Job: carry the torch's turning motion along a robot's forearm, from a belt pulley behind the elbow to a pinion at the wrist, while another shaft runs through its middle.

Interfaces, in mm forward of the elbow's cross-axis:
- Inner shaft: 10 mm thick, over the full length, free to turn.
- Pulley: bore 16.8, from −70.5 to −58.5, with a 3 mm wide, 8 mm long key centred at −64.5. The pulley's keyway can be cut to suit.
- Bearings 17 × 30 × 7: from −57 to −50 and from 559 to 566.
- Pinion: plain 15 mm bore, from 566 to 582. A bearing for the inner shaft sits in the same bore from 577.5 on.
- The forearm's bore narrows to 25 mm around the shaft.

Load: 1.25 N m peak, reversing, at up to 750 rpm. Quantity: 1,000 a year.

A shaft with another inside it has to be a tube. I take drawn S355 tube, 20 mm outside and 12 mm inside. That leaves 1 mm around the inner shaft and 2.5 mm to the forearm's bore. The torque is so small that the tube twists by less than a thousandth of a radian, so a stronger steel would gain nothing.

The long middle stays as drawn. Only the ends are turned and ground: 17 mm for the bearings, each with a 1.5 mm shoulder, and 15.03 mm for the pinion, which is pressed on without a key. The front end stops at 577.5, where the inner shaft's bearing begins.

The pulley's key is the delicate place. A normal seat, 1.8 mm deep, would leave 0.6 mm of wall. I cut it 1.4 mm deep, which keeps 1 mm, and let the pulley's keyway take the difference. At 1.25 N m the key carries only about 150 N.

The model, in OpenSCAD:

```openscad
// Turn shaft.

$fn = 96;

SEAT = 0.01;
PINION_GRIP = 0.03;
FOREARM = 720;
BELT_WIDTH = 9;
PULLEY_WIDTH = BELT_WIDTH + 1;
TURN_PULLEY_BORE = 16.8;
TUBE_BEARING = [17, 30, 7];
NECK_BEARING = [10, 15, 4];
SMALL_KEY = [3, 3, 8];
TURN_KEY_LIFT = 0.4;  // the turn shaft is a tube, so its key lies this much shallower in it, and deeper in the pulley
GEAR_ROOM_X = -47;
GEAR_COVER = 10;
SPINDLE_END = GEAR_ROOM_X - GEAR_COVER;
TURN_BELT_X = -69.5;
TUBE_BEARING_X = -161;
NECK_BEARING_X = -142.5;
TURN_SHAFT_D = 20;
TURN_SHAFT_BORE = 12;

lead = 0.3;
width = TUBE_BEARING[2];
start = TURN_BELT_X - 1;
front = FOREARM + TUBE_BEARING_X;
end = FOREARM + NECK_BEARING_X;

pulley_r = TURN_PULLEY_BORE / 2;
bearing_r = (TUBE_BEARING[0] + SEAT) / 2;
shaft_r = TURN_SHAFT_D / 2;
pinion_r = (NECK_BEARING[1] + PINION_GRIP) / 2;
bore_r = TURN_SHAFT_BORE / 2;

// The turned body: steps outside, and a plain bore, with a lead-in on each edge that stands out.
module turned() {
    rotate_extrude()
        polygon([
            // pulley seat
            [pulley_r - lead, start],
            [pulley_r, start + lead],
            [pulley_r, SPINDLE_END - 1.5],
            // rear bearing seat
            [bearing_r, SPINDLE_END - 1.5 + bearing_r - pulley_r],
            [bearing_r, SPINDLE_END + width],
            // shaft
            [shaft_r - lead, SPINDLE_END + width],
            [shaft_r, SPINDLE_END + width + lead],
            [shaft_r, front - lead],
            [shaft_r - lead, front],
            // front bearing seat
            [bearing_r, front],
            [bearing_r, front + width - lead],
            [bearing_r - lead, front + width],
            // pinion seat
            [pinion_r, front + width],
            [pinion_r, end - lead],
            [pinion_r - lead, end],
            // bore
            [bore_r + lead, end],
            [bore_r, end - lead],
            [bore_r, start + lead],
            [bore_r + lead, start]
        ]);
}

// A seat for a round-ended key on the +x side of a shaft.
module key_seat(key, d, z) {
    translate([d / 2 - 0.6 * key[1], 0, z])
        rotate([90, 0, 90])
            linear_extrude(0.6 * key[1] + 0.1)
                hull()
                    for (side = [-1, 1])
                        translate([0, side * (key[2] - key[0]) / 2])
                            circle(d = key[0]);
}

difference() {
    turned();
    key_seat(SMALL_KEY, TURN_PULLEY_BORE + 2 * TURN_KEY_LIFT, TURN_BELT_X + PULLEY_WIDTH / 2);
}
```
